A robot arm needs a foot between its first joint and a 10 mm steel plate. Heights are from the plate; angles are from the cable's exit.

- Plate: four M8 bolts on a 170 mm circle at 45°, 135° and so on, tightened from above. Two 8 mm pins on a 120 mm circle, at 90° and 270°, stand 6 mm proud.
- Joint: a spigot 131.94 mm across and 15 mm long hangs from a face at 44 mm. It has eighteen radial M5 threads at 37 mm, every 20° from 10°, and a 3 mm pin at 180°, 40 mm up and 2 mm proud.
- Cable socket: M20 × 1.5 thread, hexagon 25 mm across its corners, 17 mm up.
- Inside: ten wires, an M4 earth screw and a clip on an M3 screw.
- A cover band 147 mm inside fits round the top 13.7 mm.
- Moment: 585 N m. 1,500 a year.

The foot is a short drum that takes a spigot above and bolts below. I turn it from thick 6061 tube and mill away the rim between the bolts, which leaves four lugs 23 mm wide out to 190 mm across. The cable then leaves between two of them.

At 585 N m, tilting about the far lug's edge, the worst bolt pulls 585 × 0.18 / (0.18² + 2 × 0.095²) = 2.1 kN. The lug is 14 mm thick under the bolt's head and sees less than 30 MPa.

The socket is 132 mm across and 16 mm deep, in a neck 147 mm across. Its countersunk holes keep the screw heads under the cover band, and a slot takes the joint's pin. Below the neck the wall is 9.5 mm. A flat spot 26 mm wide seats the cable socket's hexagon and leaves 8 mm of wall for its thread. A ledge 6 mm thick inside the bottom holds the two pin holes, the earth screw and the clip.

The part in build123d (millimetres):

```python
"""Base. z = 0 is the face that carries the joint, 44 mm above the plate; +x points to the cable's exit."""

import math
from functools import cache
from build123d import *

SHOULDER_HEIGHT = 127.3
UPPER_OFFSET = 176
PITCH = {2.5: 0.45, 3: 0.5, 4: 0.7, 5: 0.8, 6: 1, 8: 1.25, 12: 1.75, 20: 1.5}
CLEAR = {2.5: 2.9, 3: 3.4, 4: 4.5, 5: 5.5, 6: 6.6, 8: 9, 12: 13}
SUNK_HEAD, HEAD_SINK = 2.24, 0.2  # ISO 10642: head in diameters; how far it lies under a neck
BEARINGS = {6801: (12, 21, 5), 6803: (17, 26, 5), 6804: (20, 32, 7), 6805: (25, 37, 7)}
EDGE = 0.5  # lead-in chamfers
JOINT_GAP = 1
NECK_STEP = 1.5
SEAL_Z, LAND_RUN, INNER_SEAL_W = 2, 2.3, 3  # the land runs on past the seal, which is pressed against a retaining ring
CLOCK_SLOT = 3.1
CLOCK_DEPTH = 6
RETAINER_T = 0.6
GROOVE_LAND = 1.5
BULKHEAD = 9
STAR_Z = 3
STAR_T = 2
LINING_T = 1
THRUST_T = 1.5
DISC_CONE = 0.3
DISC_SPRINGS = {25: (39.6, 25.5, 0.5, 1.3, 108), 20: (31.7, 20.4, 0.4, 1.1, 81)}  # by shaft: outside, bore, thickness, free height, N as fitted
COOLER_T = 3
POST_H = 2.5
BOARD_T = 1.6
HEAD_SIZE, HEAD_GAP = (5, 10, 5.8), 0.5  # encoder read head
ENCODER_T = 3
ENCODER_COLLAR = 5
MAIN_PINS = ("+48V", "+48V", "+48V", "RUN", "BUS_A", "GND", "GND", "GND", "PE", "BUS_B")  # the ten wires inside


class Joint:
    """One size of joint. z runs from the face that the output flange meets to the cap; the side port points along +x."""

    def __init__(self, name, **sizes):
        self.name = name
        vars(self).update(sizes)
        self.r = self.d / 2
        self.port_r = self.r - 0.5
        self.neck_r = self.r - NECK_STEP
        self.ring_w = self.neck + JOINT_GAP + 0.5  # covers the gap wherever it lies in its groove
        self.rim_z, self.crown_z = self.port_z + self.rim, self.port_z + self.crown
        self.shaft_d, self.bearing_d, self.bearing_w = BEARINGS[self.bearing]
        self.tube_d, self.steady_d, self.steady_w = BEARINGS[self.steady]
        self.disc_d, self.disc_bore, self.disc_t, self.disc_free, self.disc_n = DISC_SPRINGS[self.shaft_d]
        self.seal_top = SEAL_Z + self.seal_w
        self.land_top = self.seal_top + LAND_RUN
        self.dish_z, self.foot_z = self.spline_z - self.web, self.spline_z - self.foot
        self.cross_z = self.spline_z + self.spline_h
        self.brim_z = self.cross_z + self.cross_h
        self.plate_z = self.brim_z + self.brim_h
        self.seat_z = self.plate_z + self.plate_h
        self.stator_z = self.seat_z + 1
        self.stator_top = self.stator_z + self.stator_h
        self.rotor_z = self.stator_z + (self.stator_h - self.stack) / 2
        self.bulkhead_z = self.stator_top + 1
        self.floor_z = self.bulkhead_z + BULKHEAD
        self.thrust_z = self.floor_z + STAR_Z + STAR_T + LINING_T
        self.motor_ring_z = self.thrust_z + THRUST_T + self.discs * self.disc_t + DISC_CONE + RETAINER_T
        self.shaft_top = self.motor_ring_z + ENCODER_T
        self.board_z = self.shaft_top + HEAD_GAP + HEAD_SIZE[2]
        self.cooler_z = self.board_z - POST_H - COOLER_T
        self.cooler_h = self.board_z - POST_H - self.floor_z
        self.output_ring_z = self.board_z + BOARD_T + HEAD_SIZE[2] + HEAD_GAP
        self.tube_top = self.output_ring_z + ENCODER_T + ENCODER_COLLAR
        self.front_top = self.seat_z - GROOVE_LAND - RETAINER_T
        self.front_z = self.front_top - self.bearing_w
        self.wave_z, self.wave_top = self.spline_z + 1, self.cross_z + 5
        self.nose_z = self.wave_z + INNER_SEAL_W + 0.5
        self.post_r = self.board_r - 4.2
        self.skirt_r = self.post_r - 4
        self.tie_r = self.bus_r - 12
        self.lead_r = self.stator_d / 2 - 3
        self.head_r = self.encoder_d / 2 - 2
        self.gear_thread = self.gear_screw_l - (self.seat_z - self.cross_z) + 1.5 * PITCH[self.screw]


LARGE = Joint(
    "Large", d=150, port_z=83.3, port_x=UPPER_OFFSET - 83.3, rim=56, crown=87, crown_r=10, blend=10, neck=13.7,
    cap_screw=3, cap_screws=6, cap_screw_r=69,
    socket_d=132, spigot=15, radial_z=7, radials=18, radial_pitch=20, radial=5, radial_l=16, screw=5, dish_d=112, web=7, foot=16, land_d=132, seal_w=6,
    gear=32, spline_z=5, spline_h=15, cross_h=23.4, brim_h=3.6, plate_h=4, flange_screw_l=30, gear_screw_l=45,
    pitch_d=81, spline_d=110, inner_pcd=100, split_d=116, outer_pcd=132, gear_d=142,
    stator_d=115, stator_bore=76, stator_h=40, stack=26, bearing=6805, shaft_bore=19.5, steady=6803, tube_bore=15,
    encoder_d=46, pin_r=32.5, lining_d=34, discs=4, board_r=56, rated=281, peak=330, speed=120, motor_nm=3.9,
    amps=19.5, buses=(MAIN_PINS, MAIN_PINS), bus_r=36, bridge_r=38, lane=5.9, switch_v=9, pad=(18, 6), tails=(20, 10),
    grams=dict(stator=880, rotor=300, wave=340, flex=310, spline=490, inner=780, outer=1020))
BASE_H = SHOULDER_HEIGHT - LARGE.port_z
FOOT_D, FOOT_PCD, FOOT_HOLE, LUG_W, LUG_H, LUG_SEAT, LUG_FILLET, LUG_BORE = 190, 170, 8.5, 23, 19, 14, 9, 14
BASE_BORE, INLET_Z, INLET_THREAD, INLET_FACE, INLET_SPOT = 130, -27, 20, 73, 26  # the bus plug passes the socket's thread
LEDGE_BORE = 104
LEDGE_H = 6
LOCATOR_D = 8
LOCATOR_PCD = 120
CLIP_AT = (50, 22)
CLIP_REACH = 6.8
EARTH_AT = (42, -41)
EARTH_SCREW = 4
MARK_D, MARK_DEPTH, MARK_Z = 4, 2, -16  # the zero mark in the drum
UP, DOWN = (Align.CENTER, Align.CENTER, Align.MIN), (Align.CENTER, Align.CENTER, Align.MAX)


def radial_places(j, r):
    """A coupling's screws, their own z outward: two rows, with the joint's pin between them."""
    row = j.radials // 2
    return [Rot(0, 0, middle + (k - (row - 1) / 2) * j.radial_pitch) * Pos(r, 0, -j.radial_z) * Rot(0, 90, 0) for middle in (90, 270) for k in range(row)]


def outline(*corners):
    """A turned outline from corners (r, z) or (r, z, chamfer)."""
    points = []
    for k, (r, z, *size) in enumerate(corners):
        if not size:
            points.append((r, z))
            continue
        for r1, z1, *_ in (corners[k - 1], corners[(k + 1) % len(corners)]):
            share = size[0] / math.hypot(r1 - r, z1 - z)
            points.append((r + (r1 - r) * share, z + (z1 - z) * share))
    return points


def half_section(points):
    """The sketch of a turned outline, to revolve about z."""
    with BuildSketch(Plane.XZ) as sketch:
        with BuildLine():
            Polyline(*points, close=True)
        make_face()
    return sketch.sketch


def head_seats(j, socket=Location()):
    """Where a socket's radial screws enter its neck."""
    return [socket * place for place in radial_places(j, j.neck_r)]


def sink_diameter(j):
    return SUNK_HEAD * j.radial + 2 * HEAD_SINK


@cache
def radial_hole(j):
    """A countersunk hole that goes down from z = 0 through a socket's neck."""
    hole, sink, depth = CLEAR[j.radial] / 2, sink_diameter(j) / 2, j.neck_r - j.socket_d / 2 + 1
    with BuildPart() as cutter:
        revolve(half_section([(0, HEAD_SINK), (sink + HEAD_SINK, HEAD_SINK), (hole, hole - sink), (hole, -depth), (0, -depth)]), Axis.Z)
    return cutter.part


def cut_socket_holes(j, socket=Location()):
    with Locations(*head_seats(j, socket)):
        add(radial_hole(j), mode=Mode.SUBTRACT)
    with Locations(socket * Pos(-(j.neck_r + j.socket_d / 2) / 2, 0, 0)):
        Box(j.neck_r - j.socket_d / 2 + 2, CLOCK_SLOT, CLOCK_DEPTH, align=DOWN, mode=Mode.SUBTRACT)


def base_outline():
    j = LARGE
    return outline((LEDGE_BORE / 2, -BASE_H, EDGE), (FOOT_D / 2, -BASE_H, EDGE), (FOOT_D / 2, LUG_H - BASE_H, 1), (j.port_r, LUG_H - BASE_H), (j.port_r, -j.neck),
                   (j.neck_r, -j.neck), (j.neck_r, 0), (j.socket_d / 2, 0, EDGE), (j.socket_d / 2, -j.spigot - 1), (BASE_BORE / 2, -j.spigot - 1),
                   (BASE_BORE / 2, LEDGE_H - BASE_H), (LEDGE_BORE / 2, LEDGE_H - BASE_H, EDGE))


def foot_sketch():
    """The drum with its four lugs, which the turned rim ends."""
    r = LARGE.port_r + 0.3
    with BuildSketch() as foot:
        Circle(r)
        with PolarLocations(FOOT_PCD / 2, 4, 45):
            Rectangle(30, LUG_W)
        fillet([v for v in foot.vertices() if abs(math.hypot(v.X, v.Y) - r) < 0.01 and abs(v.Y) > 1], LUG_FILLET)
    return foot.sketch


def clip_place(x=0.0):
    return Pos(*CLIP_AT, LEDGE_H - BASE_H) * Rot(0, 0, 45) * Pos(x, 0, 0)


def mark_place():
    return Pos(-LARGE.port_r, 0, MARK_Z) * Rot(0, -90, 0)


@cache
def make_base():
    with BuildPart() as part:
        revolve(half_section(base_outline()), Axis.Z)
        extrude(foot_sketch(), amount=-BASE_H, mode=Mode.INTERSECT)
        with Locations((0, 0, LUG_SEAT - BASE_H)), PolarLocations(FOOT_PCD / 2, 4, 45):
            Cylinder(LUG_BORE / 2, LUG_H, align=UP, mode=Mode.SUBTRACT)
            Hole(FOOT_HOLE / 2)
        with PolarLocations(LOCATOR_PCD / 2, 2, 90):
            Hole(LOCATOR_D / 2 + 0.05)
        with Locations(clip_place(CLIP_REACH)):
            Hole(1.5)
        with Locations(EARTH_AT):
            Hole(EARTH_SCREW / 2)
        with Locations(mark_place()):
            Hole(MARK_D / 2, MARK_DEPTH)
        cut_socket_holes(LARGE)
        with Locations(Pos(INLET_FACE, 0, INLET_Z) * Rot(0, 90, 0)):
            Cylinder(INLET_SPOT / 2, 4, align=UP, mode=Mode.SUBTRACT)
            Cylinder(INLET_THREAD / 2, 12, align=DOWN, mode=Mode.SUBTRACT)
    return part.part


result = make_base()
```
